- Earthed electrode that draws electrons from a 5 kV emitter, in ultra-high vacuum.
- Datum: a ledge on the front of a copper body; y forward from the body's face, z up from the ledge. The face is 19.5 mm high; the ledge is 1 mm deep.
- Live electrode at -5 kV: back at y = 6.5; a lip on top at z = 23.75 runs forward to y = 12. The bend between them has an outer radius of 1 mm. Keep 1 mm from it, and cover the lip.
- Behind passes a moving copper bar, lower front corner at y = 3, z = 21; it wanders 0.2 mm. Don't touch it.
- Earthed coil housings stand on either side, 38 mm apart.
- The filament, at about 2,400 °C, lies at y = 10, z = 21.5.
- 40 a year.

The electrode has to thread a 3.5 mm gap between a moving bar and a part at 5 kV, so it must be thin and lean forward. I cut it from 0.5 mm tantalum foil, which melts near 3,000 °C and folds cold.

It stands on the ledge against the copper, which cools it. From z = 10 it leans forward by 20°. That takes it past the bar's corner with 0.9 mm to spare, or 0.7 when the bar wanders, and more than 1 mm behind the live part.

The second fold brings a lip forward, its underside at z = 24.75, exactly 1 mm over the live lip. It ends at y = 13, 1 mm beyond it. The width of 30 mm leaves 4 mm to each coil housing.

Two M3 screws hold the foot; the ledge stops it from turning and sets its height.

CAD program (build123d, mm):

```python
"""Anode. Forward is -y here; the body's face lies at y = 0.5 and the ledge at z = -31."""

from math import radians, tan
from typing import NamedTuple
from build123d import *

PITCH = {3: 0.5, 4: 0.7, 5: 0.8, 6: 1, 12: 1}
CLEAR = {3: 3.4, 4: 4.5, 5: 5.5, 6: 6.6}
SUNK = 2.24  # a countersunk head, in thread diameters
SIDES = (-1, 1)
LEAD_IN = 0.5
HORN_TOP = -13
WIRE = 0.5
COIL_R = 1.25
FILAMENT_Z = HORN_TOP + 3.5
FOIL = 0.5
FORMER_GAP = 0.25
ANODE_GAP = 1
FORMER_TOP = FILAMENT_Z + COIL_R + WIRE / 2 + FORMER_GAP + FOIL
ANODE_TOP = FORMER_TOP + ANODE_GAP + FOIL
ANODE_W, ANODE_REACH, ANODE_LO, ANODE_SCREWS = 30, 12.5, -31, [(s * 4, -27) for s in SIDES]
ANODE_KNEE, ANODE_LEAN = -21, 20  # it leans forward, between the moving bar and the live electrode
ANODE_RUN = (ANODE_TOP - FOIL - ANODE_KNEE) * tan(radians(ANODE_LEAN))
PY = (0, 1, 0)
BASE = (Align.CENTER, Align.CENTER, Align.MIN)


class Holes(NamedTuple):
    """Like holes: their mouths and the way in. A tapped hole's depth is that of its thread."""
    name: str
    places: list
    way: tuple
    d: float
    depth: float
    kind: str = "through"  # through or blind; flat, tapped, reamed, bored, chamfered or countersunk

    @property
    def core(self):
        return self.d - PITCH[self.d] if "tapped" in self.kind else self.d

    @property
    def core_depth(self):
        return self.depth + {"blind tapped": 2, "blind flat tapped": 1.5}.get(self.kind, 0) * PITCH.get(self.d, 0)

    @property
    def sink(self):
        if "chamfered" in self.kind:
            return self.d + 2 * LEAD_IN
        return SUNK * next(m for m in CLEAR if CLEAR[m] == self.d) if "countersunk" in self.kind else 0


def drill(table):
    for h in table:
        with Locations(*[Plane(origin=p, z_dir=h.way) for p in h.places]):
            Cylinder(h.d / 2, h.depth, align=BASE, mode=Mode.SUBTRACT)
            if h.core_depth > h.depth:
                Cylinder(h.core / 2, h.core_depth, align=BASE, mode=Mode.SUBTRACT)
            if h.kind == "blind":  # the drill's point
                with Locations((0, 0, h.depth)):
                    Cone(h.d / 2, 0, 0.3 * h.d, align=BASE, mode=Mode.SUBTRACT)
            if h.sink:
                Cone(h.sink / 2, h.d / 2, (h.sink - h.d) / 2, align=BASE, mode=Mode.SUBTRACT)


def outline(*corners):
    """A polygon in the open sketch; a corner's third number is its radius."""
    Polygon(*[c[:2] for c in corners], align=None)
    for u, v, r in [c for c in corners if len(c) == 3]:
        fillet(vertices().sort_by_distance((u, v, 0))[0], r)


knee, brow = [FOIL * tan(radians(a / 2)) for a in (ANODE_LEAN, 90 - ANODE_LEAN)]  # from each fold's inner corner to its outer one
with BuildPart() as part:
    with BuildSketch(Plane.YZ):
        outline((0, ANODE_LO), (FOIL, ANODE_LO), (FOIL, ANODE_KNEE + knee, 2 * FOIL), (brow - ANODE_RUN, ANODE_TOP, 2 * FOIL),
                (-ANODE_REACH, ANODE_TOP), (-ANODE_REACH, ANODE_TOP - FOIL), (-ANODE_RUN, ANODE_TOP - FOIL, FOIL), (0, ANODE_KNEE, FOIL))
    extrude(amount=ANODE_W / 2, both=True)
    drill([Holes("screws", [(x, 0, z) for x, z in ANODE_SCREWS], PY, CLEAR[3], FOIL)])

result = part.part
```
